- Joins the upright and level shoulder joints of a robot arm.
- Datum: where the axes cross; z up, the level joint faces −y.
- Two joint cartridges: 90 mm seats, stop faces at y = −51 and z = −183, each held by eight M5 on a 100 mm circle, 9 mm into the housing. Each body is 89 mm across and reaches 97 mm inward from its stop; a 56 mm read head behind it ends, with its screws, at 108 mm. The level one continues into circuit boards.
- Neighbouring links are 134 mm across.
- A moulded dome closes the rear on a plane through y = 84, leaning 28 degrees toward −y at the top. Its two 8.5 mm bosses seat at x = ±61, y = 81, with M3 screws.
- The neck turns in a 142 mm deck hole, about 100 to 165 mm below the datum, leaving no finger gap.
- Either joint: 204 Nm peak.
- Indoors, 200 a year.

Two bored seats at right angles and a hollow, curved body suit a sand casting in A356. One core forms the inside. Only the three open faces with their seats and threads are machined, and the rest is painted.

The neck stop is 183 mm below the crossing. A cartridge 108 mm deep, read head included, then ends at z = −75, clear of the level cartridge, whose underside is at −44.5. The gap takes the leads. Near the deck the neck is 132 to 134 mm across and almost concentric with its axis, so the gap stays narrow as it turns. Higher up it leans toward the dome.

Walls are 4.5 mm, for casting. At the neck's 121 mm waist, 204 Nm gives 204,000 / 46,000 = 4.4 MPa. Each seat is a thicker ring 13 mm long, which holds the M5 threads. Two counterbores locate the dome's bosses over their M3 threads.

The model, in build123d:

```python
"""Shoulder housing."""

import math
from dataclasses import dataclass
from functools import cache
from build123d import *

@dataclass(frozen=True)
class Size:
    """One size of joint cartridge. z = 0 is the inner face of the output bearing, +z the way to the output."""
    n: int  # frame size of the strain-wave set
    barrel: float  # outside of the housing
    ring: tuple  # crossed roller bearing: outside, race, width
    ring_screws: tuple  # through the outer ring: circle, thread, whole length of those that end in the housing, and of those that end in the gear case
    case: float  # outside of the gear case, and its seat in the housing
    cup: tuple  # flexspline: outside, length, boss, thickness of the boss
    cup_screws: tuple  # circle, thread, length, count
    spline: tuple  # circular spline: outside, width
    spline_screws: tuple  # circle, thread, length, count, grip in the stator support
    flange: tuple  # output flange: outside, thickness, spigot
    link_screws: tuple  # circle, thread, length, count, web of the link
    shaft: tuple  # output shaft: pilot, tube, bore
    nose: float  # seat of the wave generator on the rotor shaft
    small: tuple  # bearings in the nose: number, outside, width
    main: tuple  # bearing in the stator support: number, bore, outside, width
    stator: tuple  # outside, bore, length over the windings, stack
    brake: tuple  # length, thread of its screws, torque in N m
    rating: tuple  # motor in W; continuous and peak torque at the joint in N m

    @property
    def mouth(self):
        """Where the circular spline meets the stator support."""
        return -self.cup[1]

    @property
    def tip(self):
        """End of the rotor shaft's nose."""
        return self.mouth + 2 * self.small[2]

    @property
    def bearing(self):
        """Rear face of the bearing in the stator support."""
        return self.mouth - 2 - self.main[3]

    @property
    def clamp(self):
        """Front face of that bearing, on which the retainer lies."""
        return self.bearing + self.main[3]

    @property
    def windings(self):
        """Front of the stator."""
        return self.bearing - 3

    @property
    def rear(self):
        """Rear face of the stator support."""
        return self.windings - self.stator[2] - 1

    @property
    def back(self):
        """Rear face of the brake."""
        return self.rear - self.brake[0]

    @property
    def tail(self):
        """Bore of the magnet ring on the output shaft."""
        return round(self.shaft[1] - 0.2, 1)

    @property
    def face(self):
        """The face that a link is bolted to."""
        return self.ring[2] + self.flange[1]

    @property
    def web(self):
        """Where the heads of the link's screws bear."""
        return self.face + self.link_screws[4]


LARGE = Size(25, 134, (110, 82, 16), (100, 5, 30, 20), 90, (62, 32, 40, 6), (30, 6, 16, 8), (85, 10), (75, 4, 30, 16, 6), (76, 6, 30),
             (62, 6, 25, 8, 8), (20, 17, 12), 32, (6803, 26, 5), (6805, 25, 37, 7), (76, 50, 43, 32), (14, 3, 3.6), (600, 140, 204))
SMALL = Size(14, 82, (72, 52, 12), (65, 3, 25, 16), 59, (36, 22, 23, 3), (18, 4, 10, 6), (50, 6), (44, 3, 20, 8, 5), (46, 4, 18),
             (36, 4, 16, 6, 6), (11, 10, 7), 22, (6800, 19, 5), (6803, 17, 26, 5), (50, 30, 17, 8), (10, 2.5, 0.6), (100, 10, 36))
CASE_FLANGE = 5
SEAT_RING = 13
RING_SCREWS = 8
PITCH_OF = {2: 0.4, 2.5: 0.45, 3: 0.5, 4: 0.7, 5: 0.8, 6: 1, 8: 1.25, 12: 1.75}


@dataclass(frozen=True)
class Module:
    """A double-joint housing. The axes cross at its origin; the barrel's joint lies toward -y, the neck's toward -z."""
    size: Size
    barrel: float  # to z = 0 of the cartridge in the barrel
    neck: float  # to z = 0 of the cartridge in the neck
    cut: float  # to the slanted face, along the barrel
    dome: tuple  # to the crown of the dome; radius of its edge
    wall: float
    rows: tuple  # the neck: distance down, lean toward the dome, diameter


SHOULDER = Module(LARGE, 56, 188, 84, (136, 32), 4.5, ((15, 34, 124), (48, 36, 122), (67, 27, 121), (84, 11, 127), (100, 2, 132), (112, 0, 134), (150, 0, 134)))
WRIST = Module(SMALL, 46, 116, 46, (76, 16), 4, ((8, 3, 76), (35, 3, 77), (55, 2, 79), (75, 0, 82), (92, 0, 82)))
SLANT = 28
LUG_D, LUG_SEAT, LUG_FLOOR = 9, 3, 4  # the two bosses of a dome: how far they sink into the housing; under the screw's head


def outline(points, plane=Plane.XY):
    """A closed outline; a third number rounds that corner."""
    with BuildSketch() as flat:
        Polygon(*[p[:2] for p in points], align=None)
        for p in points:
            if len(p) > 2 and p[2]:
                fillet(flat.vertices().sort_by_distance((*p[:2], 0))[0], p[2])
    return plane * flat.sketch


def even(rows, count):
    """Rows at even steps, on curves that pass through the given ones and never overshoot them."""
    steps = [math.hypot(b[0] - a[0], max(abs(v - u) for u, v in zip(a[1:5], b[1:5]))) for a, b in zip(rows, rows[1:])]
    rates = [[(v - u) / h for u, v in zip(a, b)] for a, b, h in zip(rows, rows[1:], steps)]
    slopes = [rates[0], *([2 * p * q / (p + q) if p * q > 0 else 0 for p, q in zip(a, b)] for a, b in zip(rates, rates[1:])), rates[-1]]
    out = []
    for i in range(count):
        s, k = i * sum(steps) / (count - 1), 0
        while k < len(steps) - 1 and s > steps[k]:
            s, k = s - steps[k], k + 1
        t, h = s / steps[k], steps[k]
        out.append([(1 + 2 * t) * (1 - t) ** 2 * a + t * (1 - t) ** 2 * h * p + t * t * (3 - 2 * t) * b + t * t * (t - 1) * h * q
                    for a, b, p, q in zip(rows[k], rows[k + 1], slopes[k], slopes[k + 1])])
    return out


def inset(rows, wall):
    """The rows (x, y0, y1, z0, z1, ...) of the room inside a wall."""
    pairs = [(rows[max(k - 1, 0)], rows[min(k + 1, len(rows) - 1)]) for k in range(len(rows))]
    return [(r[0], *(r[i] + wall * math.hypot(1, (b[i] - a[i]) / (b[0] - a[0])) * (1 if i % 2 else -1) for i in range(1, 5)), *r[5:]) for r, (a, b) in zip(rows, pairs)]


def neck_sections(m, wall=0.0):
    """Round sections of a module's neck, from inside the barrel down to its face."""
    rows = [*m.rows, (m.neck - CASE_FLANGE - bool(wall), *m.rows[-1][1:])]
    rows = even(inset([(z, y - d / 2, y + d / 2, -d / 2, d / 2) for z, y, d in rows], wall), 20)
    return [Face(Wire([Edge.make_circle((y1 - y0) / 2, Plane((0, (y0 + y1) / 2, -z), x_dir=(0, 1, 0)))])) for z, y0, y1, *_ in rows]


def along_y(points, z=0.0):
    """Half a barrel about an axis along y at height z, from (radius, y, rounding). Its seam lies on the parting."""
    return outline(points, Plane((0, 0, z), x_dir=(0, 0, 1), z_dir=(-1, 0, 0)))


def axis_y(z=0.0):
    return Axis((0, 0, z), (0, 1, 0))


def slanted(m):
    """The face that carries a module's dome; its normal points into the dome."""
    a = math.radians(SLANT)
    return Plane((0, m.cut, 0), x_dir=(1, 0, 0), z_dir=(0, math.cos(a), math.sin(a)))


@cache
def module_body(m):
    r, face = m.size.barrel / 2, CASE_FLANGE - m.barrel
    with BuildPart() as body:
        revolve(along_y([(0, face), (r, face), (r, m.dome[0]), (0, m.dome[0])]), axis_y())
        loft(neck_sections(m))
        split(bisect_by=slanted(m), keep=Keep.BOTTOM)
    return body.part


@dataclass(frozen=True)
class Holes:
    """Like holes in one face, whose normal points out of the metal. head: (d, depth) of a counterbore, or (d,) of a countersink."""
    face: Plane
    spots: tuple
    d: float
    depth: float
    kind: str = "drill"  # or tap, ream
    blind: bool = False
    head: tuple = ()
    fine: float = 0  # the pitch, if it is not coarse

    @property
    def pitch(self):
        return self.fine or PITCH_OF[self.d]

    @property
    def pilot(self):
        """Diameter and depth of the drilled hole."""
        if self.kind == "tap":
            return round((self.d - self.pitch + 0.01) * 10) / 10 if self.d != 2.5 else 2.05, self.depth + 2 * self.pitch * self.blind
        return (self.d - 0.2, self.depth + 0.8 * self.blind) if self.kind == "ream" else (self.d, self.depth)

    def places(self, down=0.0):
        """A place on each hole, so far under the face."""
        return [self.face.location * Pos(x, y, -down) for x, y in self.spots]

    def threads(self):
        return [{"male": False, "d": self.d, "pitch": self.pitch, "from": list(a.position), "to": list(b.position)} for a, b in zip(self.places(), self.places(self.depth))]


HANG = (Align.CENTER, Align.CENTER, Align.MAX)


def bore(*sets, over=0.0):
    """Cuts the holes in the piece being built; over clears a curved face."""
    for h in sets:
        with Locations(*h.places(-over)):
            Cylinder(h.d / 2, h.depth + over, align=HANG, mode=Mode.SUBTRACT)
            if h.blind and h.kind != "drill":
                Cylinder(h.pilot[0] / 2, h.pilot[1] + over, align=HANG, mode=Mode.SUBTRACT)
            if len(h.head) == 2:
                Cylinder(h.head[0] / 2, h.head[1] + over, align=HANG, mode=Mode.SUBTRACT)
        if len(h.head) == 1:
            with Locations(*h.places()):
                Cone(h.d / 2, h.head[0] / 2, (h.head[0] - h.d) / 2, align=HANG, mode=Mode.SUBTRACT)


def ring_of(d, count, first=0.0, at=(0, 0)):
    return polar(d / 2, [first + k * 360 / count for k in range(count)], at)


def polar(r, angles, at=(0, 0)):
    return tuple((at[0] + r * math.cos(math.radians(a)), at[1] + r * math.sin(math.radians(a))) for a in angles)


def grid(xs, ys):
    return tuple((x, y) for x in xs for y in ys)


def under(z):
    """A face at height z that looks down; its y runs against the piece's."""
    return Plane((0, 0, z), x_dir=(1, 0, 0), z_dir=(0, 0, -1))


def facing(origin, normal):
    """An upright face; its y is the piece's z."""
    return Plane(origin, x_dir=(-normal[1], normal[0], 0), z_dir=normal)


def tapped(face, spots, m, grip):
    """Blind threads for screws that go in by grip."""
    return Holes(face, spots, m, grip + 2 * PITCH_OF[m], "tap", True)


def hull(*circles):
    """A band drawn tight round circles, given anticlockwise as middle, radius, middle, radius, ..."""
    ring = list(zip(circles[::2], circles[1::2]))
    pairs = list(zip(ring, ring[1:] + ring[:1]))
    normals = [math.degrees(math.atan2(b[1] - a[1], b[0] - a[0]) - math.acos((ra - rb) / math.dist(a, b))) for (a, ra), (b, rb) in pairs]
    with BuildSketch() as flat:
        with BuildLine():
            for k, ((a, ra), (b, rb)) in enumerate(pairs):
                before, after = normals[k - 1], normals[k]
                ThreePointArc(*polar(ra, (before, before + (after - before) % 360 / 2, after), a))
                Line(*polar(ra, [after], a), *polar(rb, [after], b))
        make_face()
    return flat.sketch


def ring_spots(s):
    return ring_of(s.ring_screws[0], RING_SCREWS, 22.5)


def toward_minus_y(y, z=0.0):
    return Plane((0, y, z), x_dir=(1, 0, 0), z_dir=(0, -1, 0))


def module_seats(m):
    """The planes z = 0 of the barrel's cartridge and of the neck's."""
    return toward_minus_y(-m.barrel), under(-m.neck)


def about(seat, points):
    """A section (radius, z) in the frame of a joint and the axis to revolve it about; the seam lies on the parting."""
    return outline(points, Plane(seat.origin, x_dir=seat.y_dir, z_dir=seat.x_dir)), Axis(seat.origin, seat.z_dir)


def lug_spots(m):
    return grid((6 - m.size.barrel / 2, m.size.barrel / 2 - 6), (0,))


def lug_face(m, rise=0.0):
    """Where a dome's bosses stand on the housing, or so far over it."""
    return Plane((0, m.cut - LUG_SEAT + rise, 0), x_dir=(1, 0, 0), z_dir=(0, 1, 0))


def lug_outline(x, d, face):
    """A boss that runs outward into the wall."""
    return face * hull((x, 0), d / 2, (x + math.copysign(8, x), 0), d / 2)


@cache
def module_room(m, stock=0.0, reach=1.0):
    """The hollow of a housing, running out by reach at its three mouths; stock is left in the seats."""
    s, r = m.size, m.size.barrel / 2
    seat_r, lead, haunch = s.case / 2 - stock, 0.5 * (not stock), (r - s.case / 2) / 2
    with BuildPart() as room:
        revolve(along_y([(0, CASE_FLANGE + 1 - m.barrel), (r - m.wall, CASE_FLANGE + 1 - m.barrel), (r - m.wall, m.dome[0] + reach), (0, m.dome[0] + reach * 1.3)]), axis_y())
        loft(neck_sections(m, m.wall))
        for seat in module_seats(m):
            end = -CASE_FLANGE - SEAT_RING
            revolve(*about(seat, [(0, 0), (r - 2, 0), (r - 2, end - haunch), (seat_r, end + stock / 2), (0, end + stock / 2)]), mode=Mode.SUBTRACT)
            mouth = [(seat_r + lead, -CASE_FLANGE), (seat_r, -CASE_FLANGE - lead)] if lead else []
            revolve(*about(seat, [(0, reach * 1.3 - CASE_FLANGE), (seat_r + lead, reach - CASE_FLANGE), *mouth, (seat_r, end), (0, end)]))
        for x, _ in lug_spots(m):
            extrude(lug_outline(x, LUG_D - 0.5, lug_face(m, -12)), 22, dir=(0, 1, 0), mode=Mode.SUBTRACT)
    return room.part


def module_holes(m):
    s = m.size
    grip = s.ring_screws[2] - s.ring[2] - CASE_FLANGE
    return [*(tapped(seat.offset(-CASE_FLANGE), ring_spots(s), s.ring_screws[1], grip) for seat in module_seats(m)),
            Holes(lug_face(m, 2 * LUG_SEAT), lug_spots(m), LUG_D + 0.2, 2 * LUG_SEAT, blind=True), tapped(lug_face(m), lug_spots(m), 3, 10 - LUG_FLOOR)]


def lock_holes():
    """Set screws round the wrist's neck lock the last cartridge in its seat."""
    r, z = SMALL.barrel / 2, CASE_FLANGE + 5 - WRIST.neck
    return [Holes(facing((x * r, y * r, z), (x, y, 0)), ((0, 0),), 4, r - SMALL.case / 2 + 0.2, "tap") for x, y in ring_of(2, 8)]


m = SHOULDER

with BuildPart() as housing:
    add(module_body(m))
    add(module_room(m), mode=Mode.SUBTRACT)
    bore(*module_holes(m))
    if m is WRIST:
        bore(*lock_holes(), over=1)

result = housing.part
```
